The nose of our quadcopter lands on hard ground and runs into things. This part takes the blows for the 3 mm floor plate. Datum: craft centre line at ground level, y aft, z up, mm.

The plate's underside is at z = 3. Its nose has two toes, mirrored, each from about x = 8.6 to 18.2 and ending at y = −78.8. Metal cage walls start at z = 6 above them.

Two M3 button screws come up at (±13.5, −74.3), through this part and the plate into those walls. Their heads are 5.7 wide and 1.65 high, and mustn't touch the ground. The craft rests on this part and on its motor ends, all at z = 0.

It works wet, muddy and in the cold. We fit one per craft, 1,500 a year, and it's replaced often.

Blows call for something soft and tough, and a part that's replaced often must be cheap, so I mould it in TPU of 95 Shore A. One piece covers both toes: two feet joined by a bar 6 mm wide and 1.8 mm thick. There's only one spare to stock.

Each foot lies 3 mm deep under the plate, down to the ground. A rim about 1.8 mm thick wraps the front and outer side of the toe and ends at z = 5.6, 0.4 mm below the metal wall. The nest fits the toe with 0.05 mm of play and widens upward, for release from the mould.

The screw heads sit in 6.2 mm recesses, 2.2 mm deep, with 0.8 mm of TPU under each head. Recesses of 1.8 mm would keep the button heads only 0.15 mm off the ground. To stop a fall of only 100 mm within 0.15 mm takes some 670 times the craft's weight, and the soft foot gives way long before that, so the heads would strike the ground. The loaded craft weighs some 7 N, so that fall brings 700 N·mm. Two feet with 100 mm² of sole each, 3 mm thick and at about 30 MPa, have a stiffness of 30 x 200 / 3 = 2,000 N/mm, and squeeze by √(2 x 700 / 2,000) = 0.84 mm. Even in the deeper recesses the button heads would clear by only 0.55 mm. So I ask the designer who chooses the screws to change these two to M3 x 8 with low heads, at most 1 mm high and 5.7 mm wide. Those clear the ground by 1.2 mm at rest, and by some 0.36 mm in that fall. A fall of more than some 200 mm onto these feet alone can still bring the heads down on the ground. The lower edge is bevelled by 1.2 mm, so the foot slides over rough ground.

CAD program (CadQuery, mm):

```python
"""Chin bumper."""

import math
import cadquery as cq

M3_CLEAR = 3.2
M3_HEAD_ROOM = 6.2
DRAFT = 1
BOTTOM_T = 3
BOTTOM_Z = 3
POST_X = 13.5
BUMPER_SCREW = (POST_X, -74.3)  # goes up through the bumper and the floor plate into the metal cage wall
GUARD_PLAY = 0.05
BOTTOM_NOSE = [(8.6, -76.5, 2), (11, -78.8, 2), (15.5, -78.8, 2), (18.2, -75.8, 2), (18.2, -67.2, 2), (15.6, -63.5, 3), (15.6, -35, 3)]
BUMPER_FOOT = [(10.3, -80.8), (16.3, -80.8), (20.2, -76.4), (20.2, -70.4), (16.6, -65), (10, -65), (6, -68.5), (6, -76.2)]
BUMPER_RIM_H, BUMPER_SEAT_Z, BUMPER_BEVEL = 2.6, 2.2, 1.2  # the seat is for low M3 heads, at most 1 high
BUMPER_NEST = [(8.4, -76.9), *(c[:2] for c in BOTTOM_NOSE[1:4]), (BOTTOM_NOSE[3][0], -69.5), (22, -69.5), (22, -60), (0, -60), (0, -76.9)]  # room for the bottom plate's toe
BUMPER_BAR_Y, BUMPER_BAR_W, BUMPER_TAPER = -71.5, 6, 0.2


def outline(corners, z):
    """A closed wire through corners (u, v) at height z."""
    return cq.Wire.makePolygon([cq.Vector(x, y, z) for x, y in corners], close=True)


def inset(corners, by):
    """The corners with each edge moved inward by one size."""
    points = [cq.Vector(*c) for c in corners]
    edges = list(zip(points, points[1:] + points[:1]))
    turn = math.copysign(1, sum(a.cross(b).z for a, b in edges))
    normals = [cq.Vector(0, 0, turn).cross(b - a).normalized() for a, b in edges]
    moved = []
    for k, p in enumerate(points):
        m, n = normals[k - 1], normals[k]
        det = m.cross(n).z
        moved.append((p.x + by * (n.y - m.y) / det, p.y + by * (m.x - n.x) / det))
    return moved


def drafted(corners, z, depth, draft=DRAFT):
    """A prism that narrows upward from height z."""
    by = depth * math.tan(math.radians(draft))
    prism = cq.Solid.makeLoft([outline(corners, z), outline(inset(corners, by), z + depth)], True)
    return cq.Workplane(obj=prism)


foot = cq.Solid.makeLoft(
    [outline(inset(BUMPER_FOOT, by), z) for z, by in ((0, BUMPER_BEVEL), (BUMPER_BEVEL, 0), (BOTTOM_Z + BUMPER_RIM_H, BUMPER_TAPER))],
    True,
)
screw_plane = cq.Plane(origin=(*BUMPER_SCREW, 0), xDir=(1, 0, 0), normal=(0, 0, -1))
half = (
    cq.Workplane(obj=foot)
    .cut(drafted(inset(BUMPER_NEST, -GUARD_PLAY), BOTTOM_Z, BOTTOM_T, -DRAFT))
    .copyWorkplane(cq.Workplane(screw_plane))
    .pushPoints([(0, 0)])
    .cboreHole(M3_CLEAR, M3_HEAD_ROOM, BUMPER_SEAT_Z)
)
bar = cq.Workplane("XY", origin=(0, BUMPER_BAR_Y, BUMPER_BEVEL)).box(
    2 * BUMPER_FOOT[-1][0] + 1, BUMPER_BAR_W, BOTTOM_Z - BUMPER_BEVEL, centered=(True, True, False)
)
bumper = half.union(half.mirror("YZ")).union(bar)

result = bumper
```
